A sleeve on the front of a tapping chuck, 34 mm outside and 30 mm inside, needs something to keep it in place. The part slips over a 27.95 mm spigot and lies between the sleeve's end face and a snap ring of 2 mm wire, whose centre is 4 mm ahead of that face. In its groove the snap ring is 30 mm across; while it is pushed along the spigot it opens to 32 mm. The axial load is slight. Chips and coolant reach the part, and setters must recognise the chuck by it at a glance. 1,500 chucks a year use one each.

Little load and a need to be seen point to aluminium: 6061-T6, turned from tube and anodised green. The colour is in the surface layer and doesn't peel in coolant as paint could.

The bore is 28 mm, an easy slip fit on the spigot, and the outside follows the sleeve at 34 mm, so there is no step to collect chips. A solid web 3 mm thick fills the space between the sleeve's face and the wire.

Ahead of the web I carry the rim forward by another 2 mm, so the snap ring lies sunk in a counterbore with its front flush. The counterbore is 32.2 mm across, because the snap ring opens to 32 mm before it drops into its groove. That leaves a 0.9 mm rim. The outer edges are broken by 0.4 mm for handling.

The part in FreeCAD (millimetres):

```python
"""Front ring."""

import FreeCAD as App
import Part
from FreeCAD import Vector

EDGE = 0.4
SLEEVE_D = 34
RING_BORE, RING_L, RING_RECESS_D = 28, 5, 32.2
SNAP_WIRE = 2


def rims(piece, *corners):
    """The circular edges at the given (diameter, z) corners."""
    return [e for e in piece.Edges if isinstance(e.Curve, Part.Circle)
            and any(abs(2 * e.Curve.Radius - d) + abs(e.Curve.Center.z - z) < 1e-3 for d, z in corners)]


ring = Part.makeCylinder(SLEEVE_D / 2, RING_L)
ring = ring.cut(Part.makeCylinder(RING_BORE / 2, RING_L))
ring = ring.cut(Part.makeCylinder(RING_RECESS_D / 2, SNAP_WIRE, Vector(0, 0, RING_L - SNAP_WIRE)))
ring = ring.makeChamfer(EDGE, rims(ring, (SLEEVE_D, 0), (SLEEVE_D, RING_L), (RING_BORE, 0)))

result = ring
Part.show(result)
```
